Lower half of the case for a slide-in mains power supply: floor, sides, front. Mm from the lower left front corner (x right, y back, z up). Outline 73.5 x 185 x 39, 40 at the fan. Front: a 40 fan, 28 deep, at x22 z20, screws on a 32 square; inlet cut-out 20 x 27.5 at x54.5 z22.3; 4.8 lamp hole at x67.8 z3.5. The handle, 34.1 wide, turns on 3 mm pins at y-4 z20, centred on the fan, and pulls 100 N. A 0.7 latch blade is held inside the right wall at y49 z21.6 and y64 z18.6; teeth pass out at z12.4 and z24.4, y7-16.7; its tail leaves the front at z11-26, x66.6 outward. Floor posts of 5.4: (7,37), (66.5,37), (36.2,117.5), (7,177.5), (56.6,177.5), (50,24). The lid slides 4 forward on 5-wide hooks, y85.2/170.2 right, y40/105/170 left; M3 screw at (69.1,4.8). Its skirt stands on the left wall at z35, with 6-wide tabs that step in behind that wall at y72/138; its front lip closes the inlet cut-out, which is open above so that the inlet drops in; its rear grille takes a tongue of each side wall at z20-25. A circuit board's card edge leaves the rear at z7-8.6. 200,000 yearly; no welding or plating.

With no welding or plating, I fold the whole part from one blank of pre-galvanised DX51D, 0.8 thick, in a progressive die. Inside radii are 0.8 and flange ends have reliefs.

The front wall folds up from the floor. Its three tabs lie inside the side walls, and four hollow rivets drawn from those walls are flared into countersinks in the tabs. Two more hold the latch blade, so these joints need no loose rivets.

The fan is 40 high in a 39 case, so the floor is cut away under it. The handle's ears are cut from the fan opening and stand 34.2 apart inside. Each carries 50 N over 3.9 x 0.8 beside its hole, 16 MPa. The strip between the right ear and the inlet is narrow, so the cut-out's edge is folded in by 3.

The right wall turns in as a ledge for the lid's hooks, and the left wall has L slots. A drawn collar gives the lid's M3 screw more thread than 0.8 sheet could.

The model, in FreeCAD:

```python
"""Base."""

from math import cos, pi, radians, sin, tan

import FreeCAD as App
import Part
from FreeCAD import Vector

WIDTH, LENGTH, HEIGHT = 73.5, 185, 39
T, R = 0.8, 0.8  # sheet, inside radius of its bends
MID, BEND = T / 2, T + R
RELIEF = 1
ROOF = HEIGHT - T
SEAM_Z = 35  # the cover's skirt stands on the left wall
LEDGE_X = 70.3  # the right wall turns in under the cover
LEDGE_GAP = (59.5, 76)
HOOK_YS, HOOK_W, HOOK_FOOT, HOOK_SLIDE = (85.2, 170.2), 5, 3.5, 4
SKIRT_HOOK_YS, SKIRT_HOOK_Z, SKIRT_FOOT_H = (40, 105, 170), 29.5, 2.5
GUIDE_YS = (72, 138)
GUIDE_W = 6
GUIDE_IN = 1
KEEPER_YS, KEEPER_ZS = (54, 119, 156), (31.6, 37.2)  # the wall's own tabs, behind the skirt, keep it from going out
COVER_SCREW = (69.1, 4.8)
TONGUE_ZS = (20, 25)  # the walls' tongues in the grille's edges
LIP_Z, LIP_GAPS, LIP_GAP = 4, (-22, 22), 8  # the floor's lip under the card edge, with gaps for the strip's ties
COLLAR_BORE = 3
COLLAR_D = 3.8
TAB_HOLE = 4
FLARE, FLARE_SEAT = 0.4, 4.7  # the hollow rivets are flared at 45 degrees into countersinks
TAB_GAP, TAB_LENGTH = 0.05, 8.5
TAB_RIVET_Y = 5
RIGHT_TABS, RIGHT_RIVET_ZS = ((2.8, 10.4), (27, 35)), (6.6, 31.3)
LEFT_TAB, LEFT_RIVET_ZS, LEFT_RIVET_Y = (8, 31), (12, 27), 7
FAN = 40
FAN_DEPTH = 28
FAN_HOLES = 32
FAN_X = 22
FAN_Z = FAN / 2
FAN_SCREW = (4, 10, 6.6, 2.9)
FAN_RIGHT, FAN_BACK = FAN_X + FAN / 2 + 0.3, T + FAN_DEPTH + 0.4
GUARD_R, GUARD_PAD, GUARD_TOP, GUARD_HUB_R = 19.5, 11.6, 39.5, 10.9
SPOKE, SPOKE_W = ((9.5, 4.2), (12.6, 12)), 1.6
EAR, EAR_H, EAR_R, PIVOT_Y, PIVOT_D = 17.9, 9.2, 3.5, -4, 3  # EAR: outer face from the fan's axis
INLET_X = 54.5
INLET_Z = 22.3
INLET_CUT = (20, 27.5)
STIFFENER, STIFFENER_ZS = 3, (9.55, 36.3)  # the notch's left edge is bent in, to carry the handle's ear
LAMP_X, LAMP_Z, LAMP_HOLE = 67.8, 3.5, 4.8
LATCH_T = 0.7
LATCH_R = 1.1
LATCH_Z = 18.4
LATCH_RIVETS = ((49, 21.6), (64, 18.6))
LATCH_WINDOW_X = 66.6
TOOTH_YS = (7, 16.7)
TOOTH_PITCH = 12
TOOTH_NECK = (TOOTH_PITCH - LATCH_T) / 2 - LATCH_R
LANE_X = 36.2  # the middle floor post
BOARD_SCREWS = [(7, 37), (66.5, 37), (LANE_X, 117.5), (7, 177.5), (56.6, 177.5)]
EARTH_STUD = (50, 24)
STANDOFF_D = 5.4


def spot(plane, x, y, across):
    """A vector by its coordinates in the plane and across it."""
    return {"XY": Vector(x, y, across), "XZ": Vector(x, across, y), "YZ": Vector(across, x, y)}[plane]


def block(plane, x0, x1, y0, y1, start, end, r=0):
    """A box by its edges in the plane, from start to end across it."""
    size = spot(plane, abs(x1 - x0), abs(y1 - y0), end - start)
    body = Part.makeBox(size.x, size.y, size.z, spot(plane, min(x0, x1), min(y0, y1), start))
    if not r:
        return body
    axis = spot(plane, 0, 0, 1)
    return body.makeFillet(r, [e for e in body.Edges if abs(e.tangentAt(e.FirstParameter).dot(axis)) > 0.9])


def disk(plane, x, y, r, start, end):
    """A cylinder by its centre in the plane, from start to end across it."""
    return Part.makeCylinder(r, end - start, spot(plane, x, y, start), spot(plane, 0, 0, 1))


def bent(plane, path, start, end):
    """Sheet bent along a centre line in the plane, from start to end across it."""
    points = [Vector(x, y, 0) for x, y in path]
    normals = [Vector(0, 0, 1).cross(b - a).normalize() for a, b in zip(points, points[1:])]
    mitres = [(a + b) * (MID / (1 + a.dot(b))) for a, b in zip(normals[:1] + normals, normals + normals[-1:])]
    outline = [p - m for p, m in zip(points, mitres)] + [p + m for p, m in zip(points, mitres)][::-1]
    corners = [spot(plane, p.x, p.y, start) for p in outline]
    strip = Part.Face(Part.makePolygon(corners + corners[:1])).extrude(spot(plane, 0, 0, end - start))
    for p, m, a, b in zip(points[1:], mitres[1:], normals, normals[1:]):
        inward = m if a.cross(b).z > 0 else m * -1
        for corner, r in ((p + inward, R), (p - inward, R + T)):
            strip = round_edge(strip, spot(plane, corner.x, corner.y, (start + end) / 2), r)
    return strip


def round_edge(body, middle, r):
    edge = min(body.Edges, key=lambda e: e.CenterOfMass.distanceToPoint(middle))
    return body.makeFillet(r, [edge])


def flared(at, way, r, height, flare):
    """A round body on an axis along x, widened at 45 degrees at its end."""
    start, axis = Vector(*at), Vector(way, 0, 0)
    shank = Part.makeCylinder(r, height - flare, start, axis)
    return shank.fuse(Part.makeCone(r, r + flare, flare, start + axis * (height - flare), axis))


def joggled_tab(y, knee, end):
    """A tab of the left wall that steps in behind the skirt."""
    path = [(MID, knee - 1), (MID, knee), (MID + GUIDE_IN, knee + GUIDE_IN / tan(radians(30))), (MID + GUIDE_IN, end)]
    return bent("XZ", path, y, y + GUIDE_W)


BASE_RIVETS = [*[((WIDTH - T, TAB_RIVET_Y, z), -1, T + TAB_GAP) for z in RIGHT_RIVET_ZS],
               *[((T, LEFT_RIVET_Y, z), 1, T + TAB_GAP) for z in LEFT_RIVET_ZS],
               *[((WIDTH - T, y, z), -1, LATCH_T) for y, z in LATCH_RIVETS]]


def fan_guard():
    """The openings of the front wall, about the fan's axis."""
    ear_blank = EAR + R - pi / 2 * (R + 0.38 * T) + PIVOT_Y + R
    openings = (
        disk("XZ", 0, 0, GUARD_R, 0, T)
        .common(block("XZ", -EAR - R, EAR + R, -FAN / 2, FAN / 2, 0, T))
        .fuse(block("XZ", -GUARD_PAD, GUARD_PAD, 1.5 - FAN_Z, FAN, 0, T, 1))
        .cut(block("XZ", -FAN, FAN, -FAN, 1.5 - FAN_Z, 0, T))
        .cut(disk("XZ", 0, 0, GUARD_HUB_R, 0, T))
        .removeSplitter()
    )
    pad = block("XZ", GUARD_PAD, FAN, GUARD_PAD, FAN, 0, T, 0.8)
    a, b = [Vector(x, 0, z) for x, z in SPOKE]
    along = (b - a).normalize() * (SPOKE_W / 2)
    aside = Vector(-along.z, 0, along.x)
    outline = [
        Part.LineSegment(a + aside, b + aside),
        Part.Arc(b + aside, b + along, b - aside),
        Part.LineSegment(b - aside, a - aside),
        Part.Arc(a - aside, a - along, a + aside),
    ]
    spoke = Part.Face(Part.Wire([curve.toShape() for curve in outline])).extrude(Vector(0, T, 0))
    for angle in (0, 90, 180, 270):
        openings = openings.cut(pad.rotated(Vector(0, 0, 0), Vector(0, 1, 0), angle))
        openings = openings.cut(spoke.rotated(Vector(0, 0, 0), Vector(0, 1, 0), angle))
    # the ears are cut from here
    for x in (-ear_blank, ear_blank):
        openings = openings.fuse(disk("XZ", x, 0, EAR_R + 0.9, 0, T))
    return openings.removeSplitter()


def front_wall():
    left, right, low = T + TAB_GAP + BEND, WIDTH - T - TAB_GAP - BEND, 0.1
    notch = INLET_X - INLET_CUT[0] / 2, INLET_X + INLET_CUT[0] / 2
    foot, stiffener = (FAN_RIGHT, notch[1] - 0.5), notch[0] - 0.1 - MID
    window = RIGHT_TABS[0][1], RIGHT_TABS[1][0]
    wall = block("XZ", 1.1, WIDTH - 1.1, low, GUARD_TOP, 0, T, 1.2)
    wall = wall.cut(fan_guard().translated(Vector(FAN_X, 0, FAN_Z)))
    for x in (FAN_X - FAN_HOLES / 2, FAN_X + FAN_HOLES / 2):
        for z in (FAN_Z - FAN_HOLES / 2, FAN_Z + FAN_HOLES / 2):
            wall = wall.cut(disk("XZ", x, z, FAN_SCREW[0] / 2 + 0.2, 0, T))
    wall = (
        wall.cut(block("XZ", *notch, INLET_Z - INLET_CUT[1] / 2, FAN + 2, 0, T, 1))
        .cut(block("XZ", stiffener + MID - BEND, INLET_X, STIFFENER_ZS[0] - RELIEF, STIFFENER_ZS[1] + RELIEF, 0, T))
        .cut(block("XZ", notch[0], WIDTH, HEIGHT - 0.3, FAN, 0, T))
        .removeSplitter()
    )
    for x, z in [(FAN_X - GUARD_PAD, GUARD_TOP), (FAN_X + GUARD_PAD, GUARD_TOP), (notch[0], GUARD_TOP), (notch[1], HEIGHT - 0.3)]:
        wall = round_edge(wall, Vector(x, MID, z), 1.2)
    wall = (
        wall.cut(block("XZ", LATCH_WINDOW_X, WIDTH + 2, *window, 0, T, 0.6))
        .cut(block("XZ", foot[0] - RELIEF, foot[1] + RELIEF, -1, BEND, 0, T))
        .cut(block("XZ", 0, left, LEFT_TAB[0] - RELIEF, LEFT_TAB[1] + RELIEF, 0, T))
        .cut(block("XZ", right, WIDTH, RIGHT_TABS[0][0] - RELIEF, RIGHT_TABS[1][1] + RELIEF, 0, T))
        .cut(disk("XZ", LAMP_X, LAMP_Z, LAMP_HOLE / 2, 0, T))
        .fuse(bent("YZ", [(3, MID), (MID, MID), (MID, 3)], *foot))
        .fuse(bent("XY", [(stiffener - 2, MID), (stiffener, MID), (stiffener, STIFFENER)], *STIFFENER_ZS))
    )
    tabs = [(left + 0.2, T + TAB_GAP + MID, LEFT_RIVET_Y + 3.5, LEFT_TAB)]
    tabs += [(right - 0.1, WIDTH - T - TAB_GAP - MID, TAB_LENGTH, zs) for zs in RIGHT_TABS]
    for root, x, end, zs in tabs:
        wall = wall.fuse(bent("XY", [(root, MID), (x, MID), (x, end)], *zs))
    for at, way, height in BASE_RIVETS[:4]:
        wall = wall.cut(flared(at, way, TAB_HOLE / 2, height, (FLARE_SEAT - TAB_HOLE) / 2))
    for side in (-1, 1):  # ears for the handle
        x = FAN_X + side * (EAR - MID)
        root, (dy, dz) = -PIVOT_Y - 1, (EAR_R * sin(radians(20)), EAR_R * cos(radians(20)))
        pivot = Vector(x - MID, PIVOT_Y, FAN_Z)
        corners = [(root, -EAR_H / 2), (root, EAR_H / 2), (-dy, dz), (-dy, -dz), (root, -EAR_H / 2)]
        web = Part.Face(Part.makePolygon([pivot + Vector(0, y, z) for y, z in corners])).extrude(Vector(T, 0, 0))
        ear = (
            disk("YZ", PIVOT_Y, FAN_Z, EAR_R, x - MID, x + MID)
            .cut(block("YZ", PIVOT_Y + root, PIVOT_Y + 2 * root, FAN_Z - EAR_H, FAN_Z + EAR_H, x - MID, x + MID))
            .fuse(web)
            .cut(disk("YZ", PIVOT_Y, FAN_Z, PIVOT_D / 2 + 0.05, x - MID, x + MID))
        )
        wall = wall.fuse(bent("XY", [(x + side * BEND, MID), (x, MID), (x, -1)], FAN_Z - EAR_H / 2, FAN_Z + EAR_H / 2))
        wall = wall.fuse(ear)
    return wall.removeSplitter()


wall_top = ROOF - BEND
base = bent("XZ", [(MID, SEAM_Z), (MID, MID), (WIDTH - MID, MID), (WIDTH - MID, ROOF - MID), (COVER_SCREW[0] - 3.3, ROOF - MID)], 0, LENGTH - T)

# the fan reaches through the floor; reliefs for the front wall and the lip
base = (
    base.cut(block("XY", -2, FAN_RIGHT, -2, FAN_BACK, 0, BEND, 1))
    .cut(block("XY", 0, WIDTH + 1, -1, 2.5, 0, BEND))
    .cut(block("XY", 0, WIDTH + 1, LENGTH - 2.5, LENGTH, 0, BEND))
)
ends = [BEND + RELIEF, *[WIDTH / 2 + x + side * LIP_GAP / 2 for x in LIP_GAPS for side in (-1, 1)], WIDTH - BEND - RELIEF]
for xs in zip(ends[::2], ends[1::2]):
    base = base.fuse(bent("YZ", [(LENGTH - 3, MID), (LENGTH - MID, MID), (LENGTH - MID, LIP_Z)], *xs))
for x in (0, WIDTH - T):
    base = base.fuse(block("XY", x, x + T, LENGTH - T, LENGTH, *TONGUE_ZS))
base = base.cut(block("XY", WIDTH / 2, LEDGE_X, 2 * COVER_SCREW[1] - 1, LENGTH, wall_top, HEIGHT))

# gaps in the ledge
across = WIDTH / 2, WIDTH / 2 + WIDTH
base = (
    base.cut(block("YZ", -1, 1.2, wall_top, FAN, *across))
    .cut(block("YZ", LENGTH - 2, LENGTH + 1, wall_top, FAN, *across))
    .cut(block("YZ", *LEDGE_GAP, wall_top - 0.5, FAN, *across, 0.4))
)
for y in HOOK_YS:
    base = base.cut(block("YZ", y - 0.2, y + HOOK_W + HOOK_SLIDE + 0.3, wall_top - 0.8, FAN, *across, 0.4))

# slots for the latch's teeth
for side in (-1, 1):
    zs = LATCH_Z + side * (TOOTH_NECK - 0.1), LATCH_Z + side * (TOOTH_PITCH / 2 + 0.85)
    base = base.cut(block("YZ", TOOTH_YS[0] - 1, TOOTH_YS[1] + 0.6, *zs, WIDTH - T, WIDTH, 0.4))

# L slots in the left wall
base = base.cut(block("YZ", -1, 5, SEAM_Z - 2.7, FAN, 0, T, 0.4))
for y in SKIRT_HOOK_YS:
    base = base.cut(block("YZ", y - 0.2, y + HOOK_W + HOOK_SLIDE + 0.3, SKIRT_HOOK_Z - 0.3, FAN, 0, T, 0.4))
    base = base.cut(block("YZ", y - HOOK_FOOT - 0.3, y + 1, SKIRT_HOOK_Z - 0.3, SKIRT_HOOK_Z + SKIRT_FOOT_H + 0.15, 0, T, 0.4))
for y in GUIDE_YS:
    base = base.cut(block("YZ", y - 0.5, y + GUIDE_W + HOOK_SLIDE + 0.5, SEAM_Z - 0.9, FAN, 0, T, 0.4))
for y in KEEPER_YS:
    base = base.cut(block("YZ", y - RELIEF, y + GUIDE_W + RELIEF, KEEPER_ZS[0] - 0.4, FAN, 0, T))
    base = base.fuse(joggled_tab(y, *KEEPER_ZS))

for x, y in [*BOARD_SCREWS, EARTH_STUD]:
    base = base.cut(disk("XY", x, y, STANDOFF_D / 2, 0, T))

# collar, tapped M3
base = base.fuse(disk("XY", *COVER_SCREW, (3 + T) / 2, ROOF - T - 1, ROOF))
base = base.cut(disk("XY", *COVER_SCREW, 1.5, ROOF - T - 1, ROOF))

base = base.fuse(front_wall())

# hollow rivets drawn from the walls
for at, way, height in BASE_RIVETS:
    axis = Vector(way, 0, 0)
    bore = Part.makeCylinder(COLLAR_BORE / 2, T + height, Vector(*at) - axis * T, axis)
    base = base.fuse(flared(at, way, COLLAR_D / 2, height, FLARE)).cut(bore)

result = base.removeSplitter()
Part.show(result)
```
